A servo motor's rotor needs a closing piece at each end of its core, where balancing putty can also be placed. Datum: the shaft axis and the core's end face.

- Shaft: ground steel seat Ø36.04, running on under this part. It must stay tight at up to 150 °C.
- Core: Ø66 steel sheets.
- Magnets: on the core from 33 to 38 mm radius. This part stops them endways, and must not draw off their flux.
- Stator bore: Ø78.
- Speed 1500 rpm, both ways.
- Putty can be needed at any angle, and must not fly off.
- 20,000 a year.

Plain steel against the magnets' ends would short-circuit their flux, so the ring is 304 stainless. It is a simple round part, turned from hollow bar and then drilled.

The bore is Ø35.98 H6, which is 0.044 to 0.06 tight on the seat. Stainless grows more than the shaft: at 150 °C that costs 36 × 5 × 10⁻⁶ × 130 = 0.023 mm, so it still holds. Heated alone to 200 °C it opens by 0.11 mm and slides on.

The outside is Ø70. That overlaps the magnets by 2 mm of radius. The edge's chamfer takes 0.5 mm of this, and the 1.5 mm of flat face that is left is enough to stop them. The gap to the stator's bore is 4 mm.

Twelve Ø5 holes at 29 mm radius take the putty. They give a place every 30°, and their walls hold the putty against the spin. The ring is 4 mm thick, and its edges are chamfered by 0.5 to start on the shaft.

The model, in FreeCAD:

```python
"""Balance ring. Closes the core; its holes take the balancing putty."""

import FreeCAD as App
import Part
from FreeCAD import Vector

LEAD_IN = 0.5
CORE_SEAT = 36
BALANCE_D, BALANCE_T, BALANCE_HOLES, BALANCE_HOLE, BALANCE_HOLE_R = 70, 4, 12, 5, 29
BALANCE_BORE = CORE_SEAT - 0.02  # H6; stainless grows more than the shaft, and this stays tight to 200 C


def ring(bore, outside, width):
    tube = Part.makeCylinder(outside / 2, width)
    return tube.cut(Part.makeCylinder(bore / 2, width))


disc = ring(BALANCE_BORE, BALANCE_D, BALANCE_T)
disc = disc.makeChamfer(LEAD_IN, [e for e in disc.Edges if isinstance(e.Curve, Part.Circle)])

holes = []
for i in range(BALANCE_HOLES):
    hole = Part.makeCylinder(BALANCE_HOLE / 2, BALANCE_T + 2, Vector(BALANCE_HOLE_R, 0, -1))
    holes.append(hole.rotated(Vector(0, 0, 0), Vector(0, 0, 1), i * 360 / BALANCE_HOLES))
disc = disc.cut(holes)

result = disc
Part.show(result)
```
